Design the fixed end for the linear actuator that swings the hip of a leg exoskeleton. The actuator's eye, 10 mm wide and 20 mm across, turns by a few degrees on an 8 mm headed pin with a 24 mm grip. The pin's axis is level and lies 48.2 mm above the flat top of a beam 33.6 mm wide. Two 6.6 mm holes come up through the beam on its centreline, 20 mm in front of the pin and 18 mm behind it. The beam ends 30 mm behind the pin, and its top edge there is rounded by 5 mm, so the flat stops 25 mm behind the pin. The actuator pulls and pushes almost level along the beam, with 1.1 kN in use and up to 1.9 kN when its brake holds. A link passes overhead, so nothing may stand more than 13 mm above the pin's axis. Ten a year, for indoor use.

The worst load is a moment: 1.9 kN × 48.2 mm = 92 N m at the foot. I make the foot 56 mm long. Its last 2 mm overhang the round at the beam's end, so the front M6 screw lies 45 mm from the edge it pulls against and the rear one 47 mm, and each sees at most 92 / 0.045 = 2.0 kN. The screws come from below into threads 13.5 mm deep.

Above the foot the block narrows to a rounded head that ends 11 mm over the pin, under the link. A 10.4 mm slot takes the eye with 0.4 mm of play and leaves two cheeks of 6.8 mm. Bending stresses them to little more than 10 MPa, so 6061-T6 is ample. The block is faced from 25 mm plate to 24 mm, which is the pin's grip; then the outline is milled, and the slot is cut from the top.

CAD program (build123d, mm):

```python
"""Hip anchor. The origin is the hip's pivot, in the middle plane of the beam: x runs backward, z up, and the beam's top lies at z = 26.8."""

import math
from build123d import *

ANCHOR_PIN = (425, 0, 75)  # the pin's axis, from the hip's pivot
PIN_D = 8
CLEVIS_WIDTH = 24
EYE_GAP = 10.4
CORE_HEIGHT = 53.6
ANCHOR_SCREWS = (405, 443)
PITCH = {2: 0.4, 2.5: 0.45, 3: 0.5, 4: 0.7, 5: 0.8, 6: 1, 8: 1.25, 12: 1.75}
X, Y, Z = Vector(1, 0, 0), Vector(0, 1, 0), Vector(0, 0, 1)
CUT = Mode.SUBTRACT


def outline(points):
    """A sketch through (u, v) corners; a third number rounds that corner."""
    corners, edges, ends = [Vector(*p[:2]) for p in points], [], []
    for k, (p, at) in enumerate(zip(points, corners)):
        a, b = (corners[k - 1] - at).normalized(), (corners[(k + 1) % len(corners)] - at).normalized()
        radius, half = p[2] if len(p) > 2 else 0, math.radians(a.get_angle(b)) / 2
        back = radius / math.tan(half)
        ends.append((at + a * back, at + (a + b).normalized() * (radius / math.sin(half) - radius) if radius else None, at + b * back))
    for k, (start, middle, end) in enumerate(ends):
        if middle:
            edges.append(Edge.make_three_point_arc(start, middle, end))
        if (ends[(k + 1) % len(ends)][0] - end).length > 1e-6:
            edges.append(Edge.make_line(end, ends[(k + 1) % len(ends)][0]))
    return Face(Wire(edges))


def rectangle(u0, u1, v0, v1, r=0):
    return outline([(u0, v0, r), (u1, v0, r), (u1, v1, r), (u0, v1, r)])


def extrude_x(sketch, x0, x1, mode=Mode.ADD):
    """The sketch's u is y, its v is z."""
    extrude(Plane.YZ.offset(x0) * sketch, amount=x1 - x0, dir=X, mode=mode)


def extrude_y(sketch, y0, y1, mode=Mode.ADD):
    """The sketch's u is x, its v is z."""
    extrude(Plane.XZ.offset(-y0) * sketch, amount=y1 - y0, dir=Y, mode=mode)


def holes(points, way, d, depth, sink=0, seam=None):
    """Holes from these points; sink is the diameter of a 90 degree countersink or lead-in."""
    profile = [(0, 0), (sink / 2, 0), (d / 2, (sink - d) / 2)] if sink else [(0, 0), (d / 2, 0)]
    drill = Solid.revolve(Plane.XZ * outline(profile + [(d / 2, depth), (0, depth)]), 360, Axis.Z)
    with Locations([Location(Plane(p, z_dir=way, x_dir=seam)) for p in points]):
        add(drill, mode=CUT)


def tapped(points, way, d, depth):
    """Blind tapped holes, drilled three pitches deeper than their thread."""
    holes(points, way, round(d - PITCH[d], 2 if d < 3 else 1), depth + 3 * PITCH[d])
    holes(points, way, d, depth)


x, _, z = ANCHOR_PIN
foot, half = CORE_HEIGHT / 2, CLEVIS_WIDTH / 2
with BuildPart() as anchor:
    extrude_y(outline([(396, foot), (452, foot), (452, foot + 20, 4), (x + 7, z + 11, 11), (x - 11, z + 11, 9), (x - 11, z - 24, 8), (396, foot + 22, 4)]), -half, half)
    extrude_x(rectangle(-EYE_GAP / 2, EYE_GAP / 2, z - 14, z + 20), 390, 460, CUT)
    holes([(x, -half, z)], Y, PIN_D, CLEVIS_WIDTH, sink=PIN_D + 0.6)
    tapped([(s, 0, foot) for s in ANCHOR_SCREWS], Z, 6, 13.5)

result = anchor.part
```
